- Carries 20 tubes at a fixed angle at 13,100 rpm; forms the floor and wall of a sealed chamber.
- Tubes: 16.8 mm diameter, 57 to 60 long, 19 mm cap, 30° cone, 3 mm tip radius, 1 mm wall, 9.5 g. Sample at least 99 mm from the axis.
- Heights are from the rotor's foot. Steel hub: seat 31.025 mm diameter; flange 37.3 mm, underside at 48; a nut clamps from below at 33 with 18 kN. A 37.5 mm sealing ring above the flange ends flush with the floor at 52.5.
- Lid: edge radius 84.8, underside at 108.7; spigot radius 80, down to 104.2. Its lip seal, radius 83.8, hangs to 105.4 and must be bent up 0.9.
- Holds 10 mL of spill off that seal.
- Swing 260 mm. -9 to 121 °C, detergent, ethanol.
- Balanced by removing metal.
- 1,000 a year.

Each tube pulls with up to 1.95 kN, and the metal's own spin adds about 69 MPa at the edge, so I choose 7075-T6 with rounded corners. It is turned from a billet, bowl first. The bores are then cut on an indexing angle plate, from a 45° cone face square to the drill.

The bores are 17.3 mm, at 45°, with mouths on a 70.5 mm radius. This puts the sample at 109 mm and keeps the caps apart. The thinnest wall round a bore, on its outside, is 2.2 mm.

The seal's seat is flat, at 106.3 mm. Below it the throat is 82 mm in radius and the wall is undercut to 84, which holds 26 mL at speed. The hub's bore is 31 mm, for a light press. A land in the hollow carries 2 mm of spare metal for balancing. Four shallow marks in the floor, at every fifth place, help the user to load evenly.

CAD program (FreeCAD, mm):

```python
"""Rotor body."""

from math import radians, sin, tan
import FreeCAD as App
import Part
from FreeCAD import Vector

EDGE = 0.5
SKIRT_R, SKIRT_Z, SKIRT_ROUND = 115.5, 26, 3
COLLAR_R, KNEE_Z = 87.5, 73.5
RIM_R, RIM_Z, RIM_BEVEL = 85.2, 108, 4
MOUTH_R, MOUTH_Z, THROAT_R, THROAT_Z = 84.6, 106.3, 82, 102  # the lid seal bears on the mouth's flat floor, and at speed on its wall
WALL_R, WALL_Z = 84, 98.5  # undercut that keeps spilled liquid off the seal
LEDGE_Z, FLOOR_R, FLOOR_Z, BOWL_ROUND = 73.5, 62, 52.5, 3
BASE_R, BASE_Z, FOOT_R, HOLLOW_R, HOLLOW_Z = 107, 22, 98, 78, 33  # conical hollow underneath
LAND_R, LAND_H = 60, 2  # spare metal in the hollow, to balance by
TICKS, TICK_R, TICK_L, TICK_ROUND, TICK_DEPTH = 4, 45.5, 8, 2, 0.3
PLACES, FIRST_PLACE, PITCH_R, PITCH_Z, TILT = 20, 81, 70.5, 65, 45
BORE_D, BORE_LEAD = 17.3, 0.6
BORE_DEPTH, CONE_TOP, CONE_ANGLE, TIP_ROUND = 53.5, 33.5, 15, 3  # conical seat
SEAT_D = 31
FLANGE_H = 2.5
RED_D = 37.5
RED_H = 2
RED_Z = FLOOR_Z - RED_H
TICK_Z = FLOOR_Z + TICK_ROUND - TICK_DEPTH
FLANGE_Z = RED_Z - FLANGE_H
TIP_R = BORE_D / 2 - (BORE_DEPTH - CONE_TOP) * tan(radians(CONE_ANGLE))
PLACE_ANGLES = [FIRST_PLACE - i * 360 / PLACES for i in range(PLACES)]


def turned(corners):
    """A half section revolved about Z; each corner is (r, z), or (r, z, radius) if it is rounded."""
    points = [Vector(c[0], 0, c[1]) for c in corners]
    edges = []
    first = last = None
    for i, corner in enumerate(corners):
        start = end = points[i]
        arc = None
        if len(corner) == 3:
            radius = corner[2]
            back = (points[i - 1] - points[i]).normalize()
            ahead = (points[(i + 1) % len(points)] - points[i]).normalize()
            half = back.getAngle(ahead) / 2
            start = points[i] + back * (radius / tan(half))
            end = points[i] + ahead * (radius / tan(half))
            middle = points[i] + (back + ahead).normalize() * (radius / sin(half) - radius)
            arc = Part.Arc(start, middle, end).toShape()
        if last is None:
            first = start
        else:
            edges.append(Part.LineSegment(last, start).toShape())
        if arc:
            edges.append(arc)
        last = end
    edges.append(Part.LineSegment(last, first).toShape())
    return Part.Face(Part.Wire(edges)).revolve(Vector(0, 0, 0), Vector(0, 0, 1), 360)


def polar_place(angle, radius, z, tilt=0):
    """A place at an angle about Z, its x pointing outwards, then tilted about its y."""
    return (App.Placement(Vector(0, 0, 0), App.Rotation(Vector(0, 0, 1), angle))
            * App.Placement(Vector(radius, 0, z), App.Rotation(Vector(0, 1, 0), tilt)))


def bore_place(angle):
    """The mouth of a tube bore; its z points out of the bore."""
    return polar_place(angle, PITCH_R, PITCH_Z, -TILT)


BODY_OUTSIDE = [(RIM_R, RIM_Z), (COLLAR_R, RIM_Z - RIM_BEVEL, 2), (COLLAR_R, KNEE_Z, 4),
                (SKIRT_R, SKIRT_Z, SKIRT_ROUND), (BASE_R, BASE_Z, 5)]
BODY_MOUTH = [(MOUTH_R, RIM_Z, 0.2), (MOUTH_R, MOUTH_Z, 0.4), (THROAT_R, MOUTH_Z, 0.3), (THROAT_R, THROAT_Z)]
BODY_WALL = [(WALL_R, WALL_Z, BOWL_ROUND), (WALL_R, LEDGE_Z, BOWL_ROUND)]
BODY_BOWL = [(PITCH_R + LEDGE_Z - PITCH_Z, LEDGE_Z, 1), (FLOOR_R, PITCH_Z - PITCH_R + FLOOR_R, 1),  # square to the bores
             (FLOOR_R, FLOOR_Z, BOWL_ROUND)]
BODY_SEAT = [(RED_D / 2, FLOOR_Z, 0.2), (RED_D / 2, FLANGE_Z, 0.4), (SEAT_D / 2 + EDGE, FLANGE_Z), (SEAT_D / 2, FLANGE_Z - 1), (SEAT_D / 2, HOLLOW_Z + EDGE)]
BODY_HOLLOW = [(SEAT_D / 2 + EDGE, HOLLOW_Z), (LAND_R - 2 * LAND_H, HOLLOW_Z, 5), (LAND_R, HOLLOW_Z - LAND_H, 5),
               (HOLLOW_R, HOLLOW_Z - LAND_H, 10), (FOOT_R, BASE_Z, 5)]

bore = turned([(0, 1), (BORE_D / 2 + BORE_LEAD + 1, 1), (BORE_D / 2, -BORE_LEAD), (BORE_D / 2, -CONE_TOP),
               (TIP_R, -BORE_DEPTH, TIP_ROUND), (0, -BORE_DEPTH)])

tick_end = TICK_L / 2
tick_bow = TICK_ROUND * sin(radians(45))
tick_left = Vector(-tick_end - TICK_ROUND, 0, 0)
tick_right = Vector(tick_end + TICK_ROUND, 0, 0)
tick_section = Part.Wire([
    Part.Arc(tick_left, Vector(-tick_end - tick_bow, tick_bow, 0), Vector(-tick_end, TICK_ROUND, 0)).toShape(),
    Part.LineSegment(Vector(-tick_end, TICK_ROUND, 0), Vector(tick_end, TICK_ROUND, 0)).toShape(),
    Part.Arc(Vector(tick_end, TICK_ROUND, 0), Vector(tick_end + tick_bow, tick_bow, 0), tick_right).toShape(),
    Part.LineSegment(tick_right, tick_left).toShape(),
])
tick = Part.Face(tick_section).revolve(Vector(0, 0, 0), Vector(1, 0, 0), 360)

body = turned(BODY_MOUTH + BODY_WALL + BODY_BOWL + BODY_SEAT + BODY_HOLLOW + BODY_OUTSIDE[::-1])
body = body.cut([bore.transformed(bore_place(angle).toMatrix()) for angle in PLACE_ANGLES])
body = body.cut([tick.transformed(polar_place(angle, TICK_R, TICK_Z).toMatrix())
                 for angle in PLACE_ANGLES[::PLACES // TICKS]])  # at every fifth place, to load it evenly

result = body
Part.show(result)
```
